- Job: corner upright at the leading end of a guided cart that passes people in workshop aisles. Its outside corner must be blunt.
- It stands within a 30 x 30 mm square, 720 mm tall; heights are from the foot.
- Rails 30 mm high meet the inner face with their middles at 22, 195, 610 and 705 mm, and the rear face at 195, 610 and 705 mm.
- Corner brackets hold them by M6 screws on the middle line of each face, adjustable in height.
- On one side of the cart the rear face also carries two door hinges, 50 mm high, with their middles at 292.5 and 512.5 mm and M4 screws on the same middle line.
- Up to 1 kN downward from a load over this corner.
- Two per cart, 200 a year, used indoors.

Only two faces carry anything, the inner and the rear one. The other two can give way to a curve, so the section is a quarter round of 30 mm radius, the bluntest corner that a 30 mm square allows. The arc runs out level with the front and side faces of the neighbouring rails.

Each flat face has a slot along its middle line. Brackets and hinges clamp there at any height, with no holes to drill. The post is sawn to 720 mm from 6063-T6 profile and anodised.

A square post with its edge rounded to 2 mm would be simpler to stock, but it would lead down the aisle with a hard corner.

About 400 mm2 of metal remains around the slots, core and three small voids, so 1 kN gives 2.5 MPa. The load does not govern.

The part in OpenSCAD (millimetres):

```openscad
// Front post. It is centred on z = 0, so its foot lies at z = -360; HEIGHT and POST_FOOT count from the floor.

$fn = 96;
EPS = 0.01;

P = 30;
SLOT = 8.2;
LIP = 2.1;
SLOT_ROOM = 16.6;
SLOT_SIDE = 4.9;
SLOT_DEPTH = 9;
// the profile's rebate for a flush cover strip; no strip is fitted on this post
REBATE_W = 10.2;
REBATE = 0.6;
// the core takes M8
CORE = 6.8;
VOID = 4.2;
VOID_AT = 11.6;
EDGE_R = 2;
HEIGHT = 750;
POST_FOOT = 30;

function mirrored(half) = [
    each half,
    for (i = [len(half) - 1 : -1 : 0]) [-half[i][0], half[i][1]]
];

SLOT_OUTLINE = mirrored([
    [SLOT_ROOM / 2 - SLOT_DEPTH + SLOT_SIDE, -SLOT_DEPTH],
    [SLOT_ROOM / 2, -SLOT_SIDE],
    [SLOT_ROOM / 2, -LIP],
    [SLOT / 2, -LIP],
    [SLOT / 2, -REBATE],
    [REBATE_W / 2, -REBATE],
    [REBATE_W / 2, EPS]
]);

// A quarter round with a slot in each of its flat faces, -x and -y.
module round_section() {
    difference() {
        offset(r = EDGE_R / 2)
            offset(delta = -EDGE_R / 2)
                intersection() {
                    square(P, center = true);
                    translate([-P / 2, -P / 2])
                        circle(P, $fn = 360);
                }
        for (a = [180, 270])
            rotate(a)
                translate([P / 2, 0])
                    rotate(-90)
                        polygon(SLOT_OUTLINE);
        for (p = [[-VOID_AT, -VOID_AT], [7.8, -4.2], [-4.2, 7.8]])
            translate(p)
                circle(VOID / 2);
        circle(CORE / 2);
    }
}

length = HEIGHT - POST_FOOT;

linear_extrude(height = length, center = true)
    round_section();
```
